- Links a robot's roll joint to its bending wrist.
- Datum: the roll gear's output face, on its axis; x forward.
- Roll gear: 64 mm pilot, sixteen M3 threads on a 54 mm circle. A 14 mm bore cable tube comes through, with a 24 x 2 mm flange on the face. The housing round it ends at x = 10; its seal runs on a 70 mm ring.
- Wrist axis: level, x = 195. The wrist is 78 mm wide; with its tool it sweeps 77 mm behind the axis.
- Wrist gear, one side: 63 mm pilot, eight M4 on 71 mm, seat 51 mm from the middle.
- Bearing pin, other side: 43.4 mm, four M4 on 54 mm, seat also at 51.
- Wrist motor: 40 mm square, 100 mm long, lying across at x = 69, from the gear's side.
- Motor's plate, on the same seat: four M4, 26 mm apart along x and 68 mm upright.
- Covers, one each side: five M3. Under the one on the pin's side, a cable coupler at x = 135 with two M4 50 mm apart, and an M4 earth screw at x = 120, 36 mm below the roll axis.
- Air outlet, underneath at x = 75: 46 x 28 mm, two M4 34 mm apart, seat 57 mm below the roll axis.
- Zero marks: 2 mm dots, underneath at the rear for the roll joint, and on the front of the pin's cheek for the wrist.
- Load: 102 N·m tilt and 52 twist at the roll gear, 37 at the wrist.
- 100 yearly.

The motor sets the width. From the seat at 51 mm its 100 mm length ends at 49 mm on the other side, so a body 102 mm wide just hides it.

In front the body forks. The cheeks are 10 mm thick and 82 mm apart, 2 mm clear of the wrist on each side. The fork's floor lies 80 mm behind the wrist axis, against the 77 mm sweep.

At the rear a spigot carries the seal's ring and reaches into the housing. Sixteen M3 screws hold it: the tilt puts 4 × 102 / (16 × 0.054) = 470 N on the worst one. A 63 mm opening in the fork's floor lets a long driver reach them.

A hollow body like this is sand cast in A356 round one core, then machined from five sides. Only the gear's 63 mm bore locates the wrist. The other bore is 44 mm, so the pin can centre itself before it is screwed down.

The model, in CadQuery:

```python
"""Forearm. X runs forward from its rear face, 11 mm ahead of the roll gear's output face; Z runs along the wrist's axis, from the gear's side to the far side, the pin's. J4 is the roll joint, J5 the wrist."""

import math
import cadquery as cq

FOREARM = 425
ROLL_SEAM = 240  # from the elbow to the end of its housing
WRIST_X = FOREARM - ROLL_SEAM - 1  # J5, from the forearm's rear face
PITCH = {3: 0.5, 4: 0.7, 5: 0.8, 6: 1, 8: 1.25, 10: 1.5}
CLEAR = {3: 3.4, 4: 4.5, 5: 5.5, 6: 6.6, 8: 9, 10: 11}
LEAD_IN = 0.5
TIGHT = 0.02
STOCK = 2.5  # on the machined faces of castings
DRAFT = 1.5
ROUNDING = ((0, 0), (0.4, 0.035), (0.8, 0.08), (0.96, 0.45), (1, 1))


def ring(d, count, start=0):
    return [(d / 2 * math.cos(a), d / 2 * math.sin(a)) for a in (math.radians(start + 360 * k / count) for k in range(count))]


def grid(dx, dy, x=0, y=0):
    return [(x + i * dx / 2, y + j * dy / 2) for i, j in ((-1, -1), (1, -1), (1, 1), (-1, 1))]


def slab(x0, x1, y0, y1, z0, z1, radius):
    """A straight prism with rounded upright edges."""
    return (
        cq.Workplane("XY", origin=((x0 + x1) / 2, (y0 + y1) / 2, z0))
        .rect(x1 - x0, y1 - y0)
        .extrude(z1 - z0)
        .edges("|Z")
        .fillet(radius)
    )


def drafted(x0, x1, y0, y1, z0, z1, radius):
    """A prism that narrows from z0 toward z1."""
    profile = cq.Sketch().rect(x1 - x0, y1 - y0).vertices().fillet(radius)
    solid = (
        cq.Workplane("XY", origin=((x0 + x1) / 2, (y0 + y1) / 2, 0))
        .placeSketch(profile)
        .extrude(abs(z1 - z0), taper=DRAFT)
    )
    if z1 < z0:
        solid = solid.mirror("XY")
    return solid.translate((0, 0, z0))


def both_ways(x0, x1, y0, y1, half, radius):
    """A prism with draft from the parting at z = 0 toward both sides."""
    return drafted(x0, x1, y0, y1, 0, half, radius).union(drafted(x0, x1, y0, y1, 0, -half, radius))


def bore(steps):
    """A stepped bore: (diameter, depth) from the mouth inward, the widest first. Its mouth is on z = 0, Z out of the metal."""
    profile, top = [(0, 0), (steps[0][0] / 2 + LEAD_IN, 0)], -LEAD_IN
    for d, depth in steps:
        profile += [(d / 2, top), (d / 2, -depth)]
        top = -depth
    profile.append((0, top))
    return cq.Workplane("XZ").polyline(profile).close().revolve(360, (0, 0, 0), (0, 1, 0))


def drill(plane, origin, points, d, depth):
    """Round holes from a plane, along its normal or, with a negative depth, against it."""
    return cq.Workplane(plane, origin=origin).pushPoints(points).circle(d / 2).extrude(depth)


def contour(outline, share, z):
    """The smooth curve through a link's outline (x, y, inset of its edge), drawn in by a share of that edge: four poles a span."""
    points, count = [], len(outline)
    for a, b, c in zip(outline[-1:] + outline, outline, outline[1:] + outline[:1]):
        back = cq.Vector(b[0] - a[0], b[1] - a[1], 0).normalized()
        ahead = cq.Vector(c[0] - b[0], c[1] - b[1], 0).normalized()
        along = (back + ahead).normalized()
        points.append(cq.Vector(b[0], b[1], z) + cq.Vector(-along.y, along.x, 0) * (share * max(b[2], 2)))
    steps = [math.dist(a[:2], b[:2]) for a, b in zip(outline, outline[1:] + outline[:1])]
    rates = [(b - a) * (1 / step) for a, b, step in zip(points, points[1:] + points[:1], steps)]
    slopes = []
    for k in range(count):
        slope = (rates[k - 1] * steps[k] + rates[k] * steps[k - 1]) * (1 / (steps[k - 1] + steps[k]))
        bend = 0.5 + 0.5 * rates[k - 1].normalized().dot(rates[k].normalized())
        slopes.append(slope * bend ** -0.75)
    return [
        [
            points[k - 1],
            points[k - 1] + slopes[k - 1] * (steps[k - 1] / 3),
            points[k] - slopes[k] * (steps[k - 1] / 3),
            points[k],
        ]
        for k in range(count)
    ]


def pillow(outline, half):
    """A link's skin: its outline, rounded off toward both sides. It ends past the seats, where the rounding is still shallow."""
    poles = [contour(outline, share, s * half) for s, share in ROUNDING]
    sections = []
    for k in range(13):
        u = k / 20
        weights = [math.comb(4, i) * u**i * (1 - u) ** (4 - i) for i in range(5)]
        edges = []
        for rows in zip(*poles):
            span = [sum((p * w for p, w in zip(column, weights)), cq.Vector(0, 0, 0)) for column in zip(*rows)]
            edges.append(cq.Edge.makeBezier(span))
        sections.append(cq.Wire.assembleEdges(edges))
    upper = cq.Workplane(obj=cq.Solid.makeLoft(sections))
    return upper.union(upper.mirror("XY"))


# the hollow roll gear's output
J4_LEDGE = 190
J4_LENGTH, J4_OUTPUT_D = 40, 64
J4_OUT_CIRCLE, J4_OUT_COUNT, J4_OUT_SCREW = 54, 16, 3
# the flat wrist gear
J5_BODY_D, J5_CIRCLE, J5_COUNT = 63, 71, 8
COUPLER_SCREWS = [(0, 25), (0, -25)]

J4_SEAL = (70, 90, 7)
J4_OUT = J4_LEDGE + J4_LENGTH
GUARD_FLANGE = (24, 2)
FORE_OUTLINE = [(-50, -61, 20), (0, -61, 22), (45, -60, 22), (95, -59, 20), (150, -59, 16), (186, -58, 13), (215, -50, 12), (235, -30, 12), (241, -3, 12), (231, 26, 12), (206, 47, 12),
                (170, 58, 14), (127, 64, 20), (83, 67, 24), (41, 66, 24), (0, 63, 24), (-50, 62, 20), (-90, 32, 16), (-90, -32, 16)]
FORE_HALF, FORE_SEAT, FORK_HALF, CROTCH = 77, 51, 41, 104
FORE_SCREWS = [(11, 46), (135, 50), (233, -10), (131, -47), (11, -46)]
FORE_WEB, SPIGOT = 10, ROLL_SEAM + 1 - J4_OUT
J4_HEADS_R = 31  # the web is faced so far out for the output's screws
J5_CENTRES = 126
J5_MOTOR_X = WRIST_X - J5_CENTRES
J5_PLATE_SCREWS = grid(26, 68, J5_MOTOR_X)
TRUNNION_WAY = 44
TRUNNION_SCREWS = ring(54, 4, 45)
PLUG_D = 63  # the driver reaches the J4 screws through it
AIR_BLOCK, AIR_BLOCK_X, AIR_BLOCK_Y, AIR_BLOCK_SCREWS = (46, 28, 15), 64, -57, [(-17, 0), (17, 0)]
UNDER_FORE = (AIR_BLOCK_X, AIR_BLOCK_Y, 0)
FORE_PAD, FORE_PAD_HALF = (14, 38, -67, -52), 14  # the pad behind the air block
J4_SLEEVE = (J4_SEAL[0] - 0.5, J4_SEAL[0], 10)  # the seal's track
J6_COUPLER_X, FORE_EARTH = 124, (109, -36)  # under the far cover
THROUGH = FORE_SEAT - FORK_HALF + 0.5  # through a cheek of the fork

# outside: the skin between its seats, the spigot and the pad
spigot = (
    cq.Workplane("YZ", origin=(-SPIGOT - 2, 0, 0))
    .circle((J4_SLEEVE[0] + TIGHT) / 2)
    .extrude(SPIGOT + 2)
    .faces("<X")
    .edges()
    .chamfer(1)
)
outside = (
    pillow(FORE_OUTLINE, FORE_HALF)
    .intersect(cq.Workplane("XY").box(260, 180, 2 * FORE_SEAT, centered=(False, True, True)))
    .union(spigot)
    .union(both_ways(*FORE_PAD, FORE_PAD_HALF, 3))
)

# room: the chamber, its openings toward both covers, the fork and the way between them
room = (
    slab(FORE_WEB + STOCK, CROTCH - 8, -47, 55, -FORE_SEAT + 10, FORE_SEAT - 9, 8)
    .union(drafted(18, CROTCH - 10, -40, 40, FORE_SEAT - 11, FORE_SEAT + 30, 8))
    .union(drafted(J5_MOTOR_X - 23, J5_MOTOR_X + 23, -24, 28, -FORE_SEAT + 12, -FORE_SEAT - 28, 4))
    .union(both_ways(CROTCH - 1, 270, -90, 95, FORK_HALF, 4))
    .union(cq.Workplane("YZ", origin=(CROTCH - 10, 0, 0)).circle(PLUG_D / 2).extrude(12))
)
part = outside.cut(room)

# milled faces: the web behind the output's screws, the air block's seat
part = part.cut(slab(FORE_WEB, 30, -J4_HEADS_R - 8, J4_HEADS_R + 8, -J4_HEADS_R, FORE_SEAT + 0.5, 8.5))
part = part.cut(
    cq.Workplane("XZ", origin=UNDER_FORE)
    .rect(AIR_BLOCK[0] + 6, AIR_BLOCK[1] + 6)
    .extrude(5)
    .edges("|Y")
    .fillet(5.5)
)

# bores: the roll gear's output, the wrist gear, the trunnion
part = part.cut(
    bore([(J4_OUTPUT_D, 2), (GUARD_FLANGE[0], 2 + GUARD_FLANGE[1]), (18, SPIGOT + FORE_WEB + 5)])
    .rotate((0, 0, 0), (0, 1, 0), -90)
    .translate((-SPIGOT - 2, 0, 0))
)
part = part.cut(bore([(J5_BODY_D, THROUGH)]).rotate((0, 0, 0), (1, 0, 0), 180).translate((WRIST_X, 0, -FORE_SEAT)))
part = part.cut(bore([(TRUNNION_WAY, THROUGH)]).translate((WRIST_X, 0, FORE_SEAT)))

# the roll gear's output screws
part = part.cut(drill("YZ", (-SPIGOT, 0, 0), ring(J4_OUT_CIRCLE, J4_OUT_COUNT), CLEAR[J4_OUT_SCREW], SPIGOT + FORE_WEB + 1))

# the wrist gear's and its motor plate's screws
gear_screws = [(WRIST_X + x, y) for x, y in ring(J5_CIRCLE, J5_COUNT, 180 / J5_COUNT)]
part = part.cut(drill("XY", (0, 0, -FORE_SEAT), gear_screws + J5_PLATE_SCREWS, 4, THROUGH))

# the trunnion's, the coupler's and the earth's screws
far_screws = [(WRIST_X + x, y) for x, y in TRUNNION_SCREWS] + [(J6_COUPLER_X + x, y) for x, y in COUPLER_SCREWS] + [FORE_EARTH]
part = part.cut(drill("XY", (0, 0, FORE_SEAT), far_screws, 4, -THROUGH))

# the covers' screws; the core hole runs two pitches past the thread
for side in (1, -1):
    seat = (0, 0, side * FORE_SEAT)
    part = part.cut(drill("XY", seat, FORE_SCREWS, 3, -side * 6.5))
    part = part.cut(drill("XY", seat, FORE_SCREWS, 3 - PITCH[3], -side * (6.5 + 2 * PITCH[3])))

# the air block's screws and its way in
part = part.cut(drill("XZ", UNDER_FORE, AIR_BLOCK_SCREWS, 4, -10.5))
part = part.cut(drill("XZ", UNDER_FORE, [(0, 0)], 12, -10.5))

# dots
part = part.cut(drill("XZ", (4, -61, 0), [(0, 0)], 2, -1))
part = part.cut(drill("YZ", (239.3, 0, FORK_HALF + 4), [(0, 0)], 2, -1))

result = part
```
